A robot's forearm leaves its elbow joint at a right angle. This part turns the corner. The datum is the seam face of the elbow's output band, on the elbow axis.

- Band: 113 mm across, with a socket 103 mm across and 19.5 mm deep. A core 92 mm across fills the socket's middle and stands 6 mm out of the seam.
- Sixteen M3 screws, the first on the forearm's side, point inward 15.5 mm inside the seam. Six 3 mm pin holes lie in the socket's floor on a 98 mm circle, at 34, 79, 146, 214, 281 and 349° anticlockwise from the forearm, seen from the joint.
- Forearm: 75 mm across, its axis 50 mm from the seam, its end face 57 mm from the elbow axis. It has a 58 mm recess 3.5 mm deep; twelve M4 screws, one toward the joint, enter 7 mm on a 67 mm circle.
- A cable passes through and is tied down inside, on a mount with one M3 screw.
- Loads: 385 N m peak about the elbow axis, 120 N m about the forearm.
- IP54; 400 a year.

The hollow has to turn a right angle, which a bent sand core forms directly. I cast it in A356 and mill only the two spigots and their faces.

Outside it is a 111 mm barrel with a half-round end, and a 75 mm neck blended in at 6 mm radius. The general wall is 6 mm.

The large spigot is 19 mm long with a 93 mm bore, which clears the band's core by 0.5 mm a side. The bore runs 9 mm past the seam, as the core stands out 6. Six 3 mm pins in the spigot's end carry the torque: 385 / (6 × 0.049) = 1.3 kN each. The radial screws only keep it in. Both spigots go together with flange sealant, which fills their play and closes the screw holes for IP54.

At the neck the wall thickens to a 14 mm pad, so the M4 threads end in metal. A 48 mm bore lets the cable through. The dome has a flat floor inside for the tie mount.

CAD program (build123d, mm):

```python
"""Elbow adapter. z is the elbow axis, toward the joint, and x runs along the forearm.
z = 0 is the middle of the joint's seam ring, so the brief's datum, the seam face, lies at z = -26."""

import math
from collections import namedtuple
from functools import cache
from types import SimpleNamespace
from build123d import *

def table(**rows):
    """One set of named sizes for each column of the rows."""
    return [SimpleNamespace(**dict(zip(rows, column))) for column in zip(*rows.values())]


LEAD = 0.5  # lead-in chamfer
SPIGOT_PLAY = 0.08  # off a milled spigot
PIN_BED = 0.1  # on a hole in which a pin is bedded in glue
AIR = 0.5  # least gap between a turning and a standing face
CAST_FILLET = 2.5
DOWEL_ROOM = 0.8  # under a dowel's end
Thread = namedtuple("Thread", "pitch clear head key counterbore")
METRIC = {2: Thread(0.4, 2.2, 3.8, 1.5, 4.2), 2.5: Thread(0.45, 2.8, 4.5, 2, 5), 3: Thread(0.5, 3.4, 5.5, 2.5, 6),
          4: Thread(0.7, 4.5, 7, 3, 7.5), 5: Thread(0.8, 5.5, 8.5, 4, 9), 6: Thread(1, 6.6, 10, 5, 10.5)}
SEAM_PIN_L, SEAM_PIN_OUT = 16, 4  # dowels in a spigot's end: they carry the torque from the band into the next link
TIE_ARM, TIE_SEAT, TIE_SCREW = 10, 2, (3, 6)  # its screw stands this far beside the bundle, on a seat so high
ADAPTER_TIE = 12
ARM_BUS = (*["+48V"] * 4, "CAN_H", *["GND"] * 4, "CAN_L")  # pin by pin
WRIST_BUS = ("+48V", "GND", "CAN_H", "+48V", "GND", "CAN_L")
LARGE, MEDIUM, SMALL = SIZES = table(
    name=("Large", "Medium", "Small"),
    kit=("Arm", "Arm", "Wrist"),  # the two larger joints share ball bearings, seal and encoders
    board=("Arm", "Elbow", "Wrist"),
    r=(70, 57.5, 37.5),  # barrel
    nose=(71.5, 60, 39),  # the barrel's outline reaches this far over the branch
    nose_r=(23, 22, 14),
    nose_y=(19, 13, 8),
    cap_h=(24, 20.5, 16.5),
    cap_round=((24, 18), (19, 15), (11, 10)),  # its edge, across and up
    cap_wall=(2.5, 2.5, 1.6),
    cap_screw=((3, 10), (3, 10), (2.5, 8)),
    cap_screw_r=((67, 64.5), (53.5, 53.5), (34.5, 33.5)),  # the two at the nose, the one at the back
    cap_screw_angle=(33, 36, 28),
    cap_seat=(4, 4, 3),
    cap_notch=(False, True, False),  # the back screw's well opens sideways, where its wall would be too thin to fill
    band_d=(138, 113, 73),
    link_d=(138, 111, 73),  # of what the band carries
    band_end=(30, 26, 17.5),  # seam to the next link, from the ring's middle
    radial_n=(12, 16, 3),
    radial_start=(15, 0, 0),
    radial_screw=((4, 8), (3, 6), (5, 8)),
    radial_head=(7.5, 5.8, 9),  # their counterbores
    radial_z=(-11, -10.5, -11),
    # output band and coupling
    spigot_d=(126, 103, 60),
    spigot_bore=(114, 93, 48),
    spigot_l=(24, 19, 11.5),
    web_z=(-31, -32, -5.5),
    web_sink=(6, 7, 0),
    recess_r=(4, 3, 6),  # corners of the recess round the bearing seat, where the web bends most
    groove_r=(1, 1, 1),  # and of the groove or socket for the spigot
    band_screw=((6, 12), (5, 16), (3, 12)),
    pilot=((30, 10), (26, 4), (15, 3)),
    pin=((6, 28), (5, 26), (3, 16)),  # shut in between blind holes
    seam_pin=(4, 3, 3),
    seam_pin_angles=((0, 60, 120, 180, 240, 330), (34, 79, 146, 214, 281, 349), (40, 150, 270)),  # uneven, so that a link goes on one way only
    # crossed roller bearing and its holder; both rings are in one piece, so its preload needs no clamp
    roller=((70, 100, 13), (50, 80, 13), (30, 55, 10)),
    roller_kn=(27.7, 20.9, 8.36),
    roller_z=(-20, -17, 1),
    roller_lap=(4, 3.5, 3),  # how far a shoulder covers a ring
    roller_shim=(None, None, (45, 55, 0.2)),  # behind the outer ring, chosen from 0.1 to 0.35
    lip_t=(4, 3.5, 2),
    holder_nose=(109, 87, 0),  # the larger bearings lie inside the band
    holder_end=(11, 10, 11.2),
    shoulder_t=(4, 4, 2),
    # strain wave cup set of the high-torque series, which has the standard series' sizes
    gear_size=(40, 32, 20),
    gear_d=(135, 110, 70),
    gear_w=(17, 14, 7.5),
    gear_pcd=(120, 100, 62),
    gear_screw=((6, 45), (5, 40), (3, 45)),
    gear_thread=(9, 7.5, 5.3),  # engaged in the housing
    cup_l=(45.6, 37.8, 28.8),
    cup_room=(104, 84, 52),
    boss_d=(64, 52, 32),
    boss_t=(8.5, 7, 4),
    boss_bore=(32, 26, 16),
    boss_pcd=(50, 40, 24),
    boss_screw=((6, 16), (5, 14), (3, 8)),
    # shafts, ball bearings and seal
    cable_bore=(20, 20, 11),
    guard_d=(20, 20, 12.5),  # a wrist's cable guard lies in a counterbore, so that the bus plug passes it
    inner_ball=((25, 42, 9), (25, 42, 9), (15, 24, 5)),
    motor_ball=((40, 52, 7), (40, 52, 7), (20, 27, 4)),
    washer=((35, 41.5, 0.5), (35, 41.5, 0.5), (19.5, 23.7, 0.3)),  # wave washer that preloads both
    waves=(4, 4, 3),
    clip=((53.5, 2.3, 1.5), (53.5, 2.3, 1.5), (28.2, 1.75, 1.2)),  # snap ring before the motor bearing: groove, width, thickness
    clip_edge=(1.5, 1.5, 1),
    seal=((42, 52, 4), (42, 52, 4), (22, 28, 4)),
    land_d=(49, 49, 25),
    hub_d=(60, 59, 32),
    puller=((4, 56), (4, 52), (3, 32)),  # two threads in the wave generator, and their distance
    cam_hub=((38, 35), (38, 35), (19, 17.5)),  # seat of the wave generator, across its flats
    nut_thread=((34, 1), (34, 1), (18, 0.5)),  # the cam nut clamps wave generator and motor bearing against the shaft's shoulder
    nut=((41.5, 4), (41.5, 4), (23.5, 3)),
    nut_sink=(3, 3, 0),  # in the wave generator
    nut_slot=((4, 1), (4, 1), (2.5, 1)),  # for a pronged socket: width, depth
    motor_bore=(25, 25, 15),
    light_holes=((12, 57), (7, 52), None),  # diameter and circle of the holes that lighten the rotor seat
    # frameless motor
    stator_d=(115, 100, 60),
    stack=(28, 15, 14),
    stack_z=(56.5, 56.5, 49.5),
    winding=(6.5, 6, 4.5),
    stator_rim=(2.8, 2.5, 1.8),
    winding_room=(111, 97, 57.4),
    gap_d=(87, 75, 43),
    rotor_bore=(72, 62, 33),
    slots=(24, 24, 18),
    poles=(28, 28, 20),
    motor_nm=(4.8, 2.4, 0.7),
    motor_peak=(9, 5.5, 1.5),  # at the current that the drive board gives
    motor_rpm=(4300, 5100, 6200),  # without load at 48 V: above the joints' top speeds, so the windings never give more than the rail
    efficiency=(0.7, 0.7, 0.75),
    # spring brake
    brake_nm=(5, 2.5, 0.8),
    brake_d=(96, 80, 48),
    brake_l=(16, 15, 10.5),
    brake_leaf=(2.5, 2.5, 1.5),  # counter plate, disc, armature and ears each
    brake_hub=((42, 39), (42, 39), (22, 20)),  # shaft, across its flats
    ear_screw=((3, 6), (3, 6), (2, 4)),
    ear_angles=((32, 165, 300), (32, 165, 300), (20, 165, 300)),
    # carrier of brake and board
    carrier_t=(4, 4, 3),
    lug_z=(88.5, 78, 64),
    lug_r=(63, 53, 33),
    lug_w=(8, 6, 6),
    lug_t=(3, 3, 2.5),
    lug_screw=((4, 10), (2.5, 8), (2.5, 8)),
    pad_end=(None, 24, 12),  # the heat pad ends at this x, short of the sockets' tails
    lead_way=(47.5, 40, 24.6),  # board and carrier's top end at this y, and the motor's leads rise beside them
    # nonius encoders
    motor_ring=((30, 46, 4), (30, 46, 4), (19, 33, 2.5)),  # bore, hub, seat length
    motor_puller=(37, 37, 25),  # distance of its two threads
    motor_face=((41, 55.5), (41, 55.5), (30, 44.5)),  # bore and outside of its two tracks
    output_ring=((22, 34, 5, 3), (22, 34, 5, 3), (13, 29, 4, 2.5)),  # bore, outside, length, seat length
    output_puller=((21, 0.5), (21, 0.5), (14, 0.5)),  # thread in its mouth
    scale_shims=((30, 42), (30, 42), (19, 26)),  # outside: output, motor
    scales=(((32, 1.5), (64, 1.28)), ((32, 1.5), (64, 1.28)), ((32, 1.28), (32, 2))),  # pole pairs and pole width: output, motor
    reader_r=((13.5, 24.3), (13.5, 24.3), (11.2, 18.4)),  # between the tracks
    reader_angle=(180, 180, 270),  # of the motor's chip, away from the heavy currents
    # drive board
    board_d=(112, 96, 60),
    board_hole=(19, 11, 11),  # the bus plug passes it
    notch=((45, 26), (37, 26), (26, 14)),  # its floor, its width
    shaft_socket=((25, 0, 180), (21, 0, 180), (12.5, -7.2, 150)),  # x, y and heading of the bus sockets' mouths
    branch_socket=((14, -29, 0), (8, -26, 0), (22.4, 4.2, -80)),
    brake_socket=((-14, -49), (-14, -40), (-7, -24)),
    sensor_socket=((-23, 37), (-23, 30), (-15.1, 18.5)),
    board_tie=(45, 40, None),  # heading of the tie mount under the board's last screw
    phase_y=(51, 43, 26),  # row in which the motor's leads leave the windings
    phase_pitch=(12, 12, 7.8),
    sensor_lead=((-18, 49.5), (-20, 41.5), (-10.5, 25.3)),  # where the thermistor's do
    terminal_y=(26, 18.5, 11),  # row of the screw terminals for the motor's leads
    terminal=((6, 3, 4.1), (6, 3, 4.1), (4.5, 2, 3)),  # diameter, height, peg
    terminal_screw=((3, 5), (3, 5), (2, 4)),
    post_r=(52, 44.2, 26.3),  # of the screws of board and brake
    post_angles=((50, 140, 280, 324), (50, 140, 280, 321), (54, 144, 280)),
    post_d=(6, 6, 4.5),  # bosses on which the board lies
    post_screw=((3, 8), (3, 8), (2, 6)),
    # wiring
    buses=((ARM_BUS, ARM_BUS), (WRIST_BUS, ARM_BUS), (WRIST_BUS, WRIST_BUS)),  # through the shaft, through the branch
    motor_lead=("AWG10", "AWG12", "AWG18"),
    lug_mm2=(5.5, 5.5, 1.25),  # short bare ring lugs, 5.5-S3 and 1.25-2
    motor_amps=(35, 22, 7.7),  # at the joint's rated torque
    motor_lead_l=(33, 33, 22),
    sensor_lead_l=(30, 28, 20),
    brake_lead_l=(19, 20, 14),
    brake_amps=(0.3, 0.25, 0.15),  # to pull in; half of that holds it, at a quarter of the heat
)
FORE_D = 75
FORE_PILOT = (58, 3)
ADAPTER_DOME_Z = -61
ADAPTER_NECK_Z = -76
ADAPTER_FACE = 57
ADAPTER_BLEND = 6
ADAPTER_WALL, ADAPTER_PAD, ADAPTER_NECK_BORE, ADAPTER_RIM = 6, 14, 48, 8
ADAPTER_FLOOR_Z = -106  # flat in the dome, for a tie mount
ROOT_FLANGE = 13
ROOT_SCREWS, ROOT_SCREW, ROOT_PCD = 12, (4, 20), 67


def polar(r, angle):
    return r * math.cos(math.radians(angle)), r * math.sin(math.radians(angle))


def around(n, start=0):
    return [start + 360 * k / n for k in range(n)]


def corners(profile):
    """A half section's points (r, z). A third number chamfers that corner; "arc" marks the middle of an arc."""
    points = []
    for before, p, after in zip(profile[-1:] + profile[:-1], profile, profile[1:] + profile[:1]):
        if len(p) == 2 or p[2] == "arc":
            points.append(p)
            continue
        for q in (before, after):
            share = p[2] / math.dist(p[:2], q[:2])
            points.append((p[0] + (q[0] - p[0]) * share, p[1] + (q[1] - p[1]) * share))
    return points


def section(profile):
    """The sketch of a half section, to revolve about Z."""
    points = corners(profile)
    with BuildSketch(Plane.XZ) as half:
        with BuildLine():
            for a, b, c in zip(points, points[1:] + points[:1], points[2:] + points[:2]):
                if len(b) == 3:
                    ThreePointArc(a, b[:2], c)
                elif len(a) == 2:
                    Line(a, b)
        make_face()
    return half.sketch


def spot(place, *point):
    return tuple((place * Pos(*point)).position)


def way(place, *direction):
    return tuple((place * Pos(*direction)).position - place.position)


Bore = namedtuple("Bore", "at way d depth thread head reamed through", defaults=(None, None, False, False))
DOWN = (0, 0, -1)


def tapped(at, way, m, engaged):
    """A blind thread that runs two pitches past the screw, in a hole two pitches deeper."""
    p = METRIC[m].pitch
    return Bore(at, way, round(m - p, 2), engaged + 3.6 * p, (m, p, engaged + 1.8 * p))


def tapped_through(at, way, m, depth, pitch=None, head=None):
    p = pitch or METRIC[m].pitch
    return Bore(at, way, round(m - p, 1), depth, (m, p, depth), head, through=True)


def tie_hole(place):
    """For the screw of a tie mount at that place."""
    return tapped(spot(place, 0, -TIE_ARM, 0), way(place, *DOWN), TIE_SCREW[0], TIE_SCREW[1] - TIE_SEAT)


def radial(r, angle, z):
    """Mouth and way of a hole toward the Z axis."""
    return (*polar(r, angle), z), (*polar(-1, angle), 0)


@cache
def hole_shape(d, depth, thread, head, point):
    steps = [s for s in (head, thread and (thread[0], thread[2])) if s]
    if not steps or steps[-1][1] < depth:
        steps.append((d, depth))
    tops = [0] + [deep for _, deep in steps]
    wall = [p for (across, deep), top in zip(steps, tops) for p in ((across / 2, top), (across / 2, deep))]
    with BuildPart() as tool:
        revolve(section([(0, 0), *wall, (0, depth + point * 0.3 * d)]), Axis.Z)
    return tool.part


def drill(holes):
    """Cuts the holes in the part that is being built."""
    add([Plane(b.at, z_dir=b.way).location * hole_shape(b.d, b.depth, b.thread, b.head, not b.through) for b in holes], mode=Mode.SUBTRACT)


def branch_plane(z, x=0):
    """Square to the branch: its x runs along the barrel, its z out of the branch."""
    return Plane((x, 0, z), x_dir=(0, 0, 1), z_dir=(1, 0, 0))


def crotch(edges, z, d, face_x):
    """The edges along which a branch meets its barrel."""
    return [e for e in edges if all(abs(math.hypot(p.Y, p.Z - z) - d / 2) < 0.001 and p.X < face_x for p in (e @ 0.1, e @ 0.5, e @ 0.9))]


def face_off(plane):
    """Removes all that lies above the plane from the part that is being built."""
    with Locations(plane):
        Box(500, 500, 200, align=(Align.CENTER, Align.CENTER, Align.MIN), mode=Mode.SUBTRACT)


def spigot_holes(j, n, start):
    """Radial threads of a spigot, in the frame of the band that takes it."""
    return [tapped_through(*radial(j.spigot_d / 2, a, j.radial_z), j.radial_screw[0], (j.spigot_d - j.spigot_bore) / 2 + AIR) for a in around(n, start)]


def seam_pin_spots(j, start=0):
    return [polar((j.spigot_d + j.spigot_bore) / 4, start + a) for a in j.seam_pin_angles]


def spigot_pin_holes(j, start=0):
    """In a spigot's end, in the same frame."""
    return [Bore((x, y, j.spigot_l - j.band_end), DOWN, j.seam_pin + PIN_BED, SEAM_PIN_L - SEAM_PIN_OUT + DOWEL_ROOM, reamed=True) for x, y in seam_pin_spots(j, start)]


def bullet(r, top):
    """The half section of a barrel with a half-round end."""
    return [(0, ADAPTER_DOME_Z - r), (polar(r, 45)[0], ADAPTER_DOME_Z - polar(r, 45)[1], "arc"), (r, ADAPTER_DOME_Z), (r, top), (0, top)]


def adapter_body():
    """Barrel, dome and neck with their blend, running on past the two faces."""
    with BuildPart() as body:
        revolve(Rot(0, 0, 180) * section(bullet(MEDIUM.link_d / 2, 0)), Axis.Z)
        with BuildSketch(branch_plane(ADAPTER_NECK_Z)):
            Circle(FORE_D / 2)
        extrude(amount=ADAPTER_FACE + 30)
        fillet(crotch(body.edges(), ADAPTER_NECK_Z, FORE_D, ADAPTER_FACE), ADAPTER_BLEND)
    return body.part


def adapter_room(to_x):
    """The cored hollow, which leaves a pad for the forearm's screws and a floor for the tie mount."""
    with BuildPart() as room:
        revolve(Rot(0, 0, 180) * section(bullet(MEDIUM.link_d / 2 - ADAPTER_WALL, -MEDIUM.band_end - ADAPTER_RIM)), Axis.Z)
        face_off(branch_plane(ADAPTER_NECK_Z, ADAPTER_FACE - ADAPTER_PAD))
        face_off(Plane((0, 0, ADAPTER_FLOOR_Z), z_dir=DOWN))
        fillet(room.faces().sort_by(Axis.Z)[-1].edges(), CAST_FILLET)
        with BuildSketch(branch_plane(ADAPTER_NECK_Z)):
            Circle(ADAPTER_NECK_BORE / 2)
        extrude(amount=to_x)
    return room.part


ADAPTER_MOUNT = Pos(ADAPTER_TIE, 0, ADAPTER_FLOOR_Z)


def adapter_face_holes():
    spots = [polar(ROOT_PCD / 2, a) for a in around(ROOT_SCREWS)]
    return [tapped((ADAPTER_FACE, y, ADAPTER_NECK_Z + z), (-1, 0, 0), ROOT_SCREW[0], ROOT_SCREW[1] - ROOT_FLANGE) for z, y in spots]


j = MEDIUM
with BuildPart() as adapter:
    add(adapter_body())
    face_off(Plane.XY.offset(-j.band_end))
    face_off(branch_plane(ADAPTER_NECK_Z, ADAPTER_FACE))
    with BuildSketch(Plane.XY.offset(-j.band_end)):
        Circle((j.spigot_d - SPIGOT_PLAY) / 2)
    extrude(amount=j.spigot_l)
    chamfer(adapter.faces().sort_by(Axis.Z)[-1].edges(), LEAD)
    with BuildSketch(branch_plane(ADAPTER_NECK_Z, ADAPTER_FACE)):
        Circle((FORE_PILOT[0] - SPIGOT_PLAY) / 2)
    extrude(amount=FORE_PILOT[1])
    chamfer(adapter.faces().sort_by(Axis.X)[-1].edges(), LEAD)
    add(adapter_room(ADAPTER_FACE + FORE_PILOT[1]), mode=Mode.SUBTRACT)
    with BuildSketch():
        Circle(j.spigot_bore / 2)
    extrude(amount=-j.band_end - ADAPTER_RIM - 1, mode=Mode.SUBTRACT)
    drill(adapter_face_holes() + spigot_holes(j, j.radial_n, j.radial_start) + spigot_pin_holes(j) + [tie_hole(ADAPTER_MOUNT)])

result = adapter.part
```
